Two disc magnets, 25 mm across, 8 mm high and 30 g each, drive a stir bar and must be held 21 mm either side of a vertical axis. Taking the magnets' undersides as datum, they rest on a steel disc 74 mm in diameter, which has two 3.2 mm holes 22 mm from the axis, at right angles to the magnets. In the middle stands a brass hub with a knurled neck, 10 mm in diameter and 8 mm high, grooved to 8.6 mm between 1.5 and 3.5 mm up. Fixed parts begin 9.5 mm above datum and 45 mm out from the axis. The assembly turns at up to 1,500 rpm both ways and passes 57 mN m. Each stirrer has one; 4,000 are built yearly.

At 1,500 rpm each magnet pulls outward with 0.030 x 0.021 x 157² = 15.5 N. That is light work for a plastic ring, but the ring must not creep, so I use PA6 with 30% glass. Moulding it straight over the hub's neck fills knurl and groove, and needs no fit or fastener there.

The base is a disc 74 mm across and 2.2 mm thick. From it rise two magnet rings with walls of about 2 mm and a sleeve round the neck, all 8 mm high, so nothing stands above the magnets. The pockets go right through, so the magnets sit on the steel. They measure 25.3 mm at the top, which leaves a film of glue.

Two posts of 6.4 mm with 2.5 mm pilot holes take tapping screws through the steel disc. Everything is symmetrical about the axis, for balance. Fillets of 0.8 mm join rings, posts and sleeve to the base.

CAD program (build123d, mm):

```python
"""Magnet carrier."""

from functools import cache
from math import radians, tan
from build123d import *

TOP = 59.5
GLASS_T = 3
MASK_T = 0.5
MASK_Z = TOP - GLASS_T - MASK_T
ROOT_R = 0.8
LONG_BOSS_Z = 33
M4 = 4
DRAFT = 1  # of small moulded features
FILM_T, GUIDE_T = 0.25, 2
GUIDE_Z = MASK_Z - FILM_T - GUIDE_T
REFLECTOR_Z = GUIDE_Z - FILM_T
SHAFT_D = 6
SHAFT_OUT = 19
BRACKET_T = 2
MOTOR_Z = LONG_BOSS_Z - BRACKET_T
MAGNET_D, MAGNET_H, MAGNET_R, GLUE_GAP = 25, 8, 21, 0.3
MAGNETS = [(-MAGNET_R, 0), (MAGNET_R, 0)]  # north up, south up
ROTOR_D, ROTOR_GAP, CARRIER_WALL = 74, 1.5, 2.2
CARRIER_Z = REFLECTOR_Z - ROTOR_GAP - MAGNET_H
IRON_BORE = 15
IRON_PILOT_D = 2.5
IRON_SCREW_R = 22
POST_D = 6.4
IRON_SCREWS = [(0, -IRON_SCREW_R), (0, IRON_SCREW_R)]
HUB_D = IRON_BORE - 0.05  # it centres the back iron
HUB_L = 10
NECK_D = 10
NECK_R = 0.4
HUB_CHAMFER = 0.5
BORE_CHAMFER = 0.3
HUB_SEAT_Z = MOTOR_Z + SHAFT_OUT - CARRIER_Z  # the bore's floor stands on the shaft's end, and so sets the rotor's height
SET_SCREW_Z = -6  # its key passes under the heads of the rotor screws
HUB_GROOVE_D, HUB_GROOVE_Z, HUB_GROOVE_W = 8.6, 1.5, 2
UP = (Align.CENTER, Align.CENTER, Align.MIN)
DOWN = (Align.CENTER, Align.CENTER, Align.MAX)


def slope(angle):
    return tan(radians(angle))


def taper(at, z0, z1, d, draft):
    """A round boss or core, d across at z0, that widens by its draft toward z1."""
    wide = d + 2 * abs(z1 - z0) * slope(draft)
    low, high = (d, wide) if z1 > z0 else (wide, d)
    return Solid.make_cone(low / 2, high / 2, abs(z1 - z0), Plane((*at, min(z0, z1))))


def make_hub():
    """The neck is knurled and grooved to hold the carrier; z = 0 is the shoulder."""
    with BuildPart() as hub:
        Cylinder(HUB_D / 2, HUB_L, align=DOWN)
        Cylinder(NECK_D / 2, MAGNET_H, align=UP)
        fillet(hub.edges().filter_by(GeomType.CIRCLE).group_by(Axis.Z)[1].sort_by(SortBy.RADIUS)[0], NECK_R)
        chamfer(hub.edges().group_by(Axis.Z)[0] + hub.edges().group_by(Axis.Z)[-1], HUB_CHAMFER)
        with BuildSketch(Plane.XY.offset(HUB_GROOVE_Z)):
            Circle(HUB_D / 2)
            Circle(HUB_GROOVE_D / 2, mode=Mode.SUBTRACT)
        extrude(amount=HUB_GROOVE_W, mode=Mode.SUBTRACT)
        with Locations(Location((0, 0, -HUB_L), (180, 0, 0))):
            CounterSinkHole(SHAFT_D / 2, SHAFT_D / 2 + BORE_CHAMFER, HUB_L + HUB_SEAT_Z, 90)
        with Locations(Location((0, 0, SET_SCREW_Z), (0, 90, 0))):
            Cylinder(M4 / 2, HUB_D, align=UP, mode=Mode.SUBTRACT)
    return hub.part


def magnet_pockets():
    return [taper(at, MAGNET_H, 0, MAGNET_D + GLUE_GAP, DRAFT / 2) for at in MAGNETS]


@cache
def make_magnet_carrier():
    with BuildPart() as carrier:
        Cylinder(ROTOR_D / 2, CARRIER_WALL, align=UP)
        add([taper(at, MAGNET_H, CARRIER_WALL, MAGNET_D + 2 * CARRIER_WALL, DRAFT) for at in MAGNETS])
        add(taper((0, 0), MAGNET_H, CARRIER_WALL, NECK_D + 2 * CARRIER_WALL, DRAFT))
        add([taper(at, MAGNET_H, CARRIER_WALL, POST_D, DRAFT) for at in IRON_SCREWS])
        web = carrier.faces().filter_by(Plane.XY).group_by(Axis.Z)[1][0]
        fillet([edge for wire in web.inner_wires() for edge in wire.edges()], ROOT_R)
        add(magnet_pockets(), mode=Mode.SUBTRACT)
        with Locations(*IRON_SCREWS):
            Hole(IRON_PILOT_D / 2)
        Hole(HUB_GROOVE_D / 2)
        add(make_hub(), mode=Mode.SUBTRACT)
    return carrier.part


result = make_magnet_carrier()
```
